A hand-set outlet valve is worked by an M10 x 1.5 plastic screw. The screw runs in this part, which is fixed in the roof of a printed resin cage.

- Datum: the roof's top face.
- The roof is 6 mm thick, with a plain hole of 20.9 mm. The top is flat to 24 mm across round the hole.
- The screw carries a 20 mm stopper below its disc. Already screwed into this part, it goes in through that hole from above.
- The lower end has to lie level with the roof's underside. It is the stop for a 19 mm disc on the screw when the valve is open.
- Next to that disc the screw has no thread for 3 mm.
- Load: 250 N along the screw, from a screwdriver. With the valve shut it pushes this part out of the roof.
- Splashes of acid meal, and washing.
- Two a year.

Brass would suffer in the acid, and a thread in the brittle printed roof would not last, so I turn a separate bush from acrylic rod and bond it in.

A shoulder 24 mm across and 2 mm thick sits on the roof's flat and sets the depth. Below it the body is 20.5 mm across and 6 mm long, which leaves 0.2 mm for glue all round and ends level with the underside. Shut, 250 N on some 360 mm² of bond is 0.7 MPa.

The M10 thread runs the full 8 mm. With the valve open, the screw's plain part takes up 3 mm of that and 5 mm stay engaged. Counting half the cylinder as thread, 250 N on 79 mm² is 3.2 MPa, which acrylic stands. A 1 mm chamfer on the rim and a 0.4 mm lead-in on the body finish it.

The part in FreeCAD (millimetres):

```python
"""Screw bush. Tapped through; z = 0 is its outer face. Screw and stopper pass the hole that it fills."""

import FreeCAD as App
import Part
from FreeCAD import Vector

LEAD_IN = 0.4
CHAMFER = 1
CAGE_ROOF = 6
SCREW_D = 10
SCREW_BUSH_D, SCREW_BUSH_RIM, SCREW_BUSH_L = 20.5, 24, 8  # bonded into the roof on its shoulder; its thread bears 2 kN, against 250 N from a screwdriver


def outline(*points):
    """A closed outline of (radius, z) points, to revolve about z."""
    corners = [Vector(r, 0, z) for r, z in points]
    return Part.Face(Part.makePolygon(corners + corners[:1]))


r, rim, shoulder = SCREW_BUSH_D / 2, SCREW_BUSH_RIM / 2, CAGE_ROOF - SCREW_BUSH_L
profile = outline(
    (SCREW_D / 2, 0),
    (rim - CHAMFER, 0),
    (rim, -CHAMFER),
    (rim, shoulder),
    (r, shoulder),
    (r, LEAD_IN - SCREW_BUSH_L),
    (r - LEAD_IN, -SCREW_BUSH_L),
    (SCREW_D / 2, -SCREW_BUSH_L),
)
part = profile.revolve(Vector(0, 0, 0), Vector(0, 0, 1), 360)

result = part
Part.show(result)
```
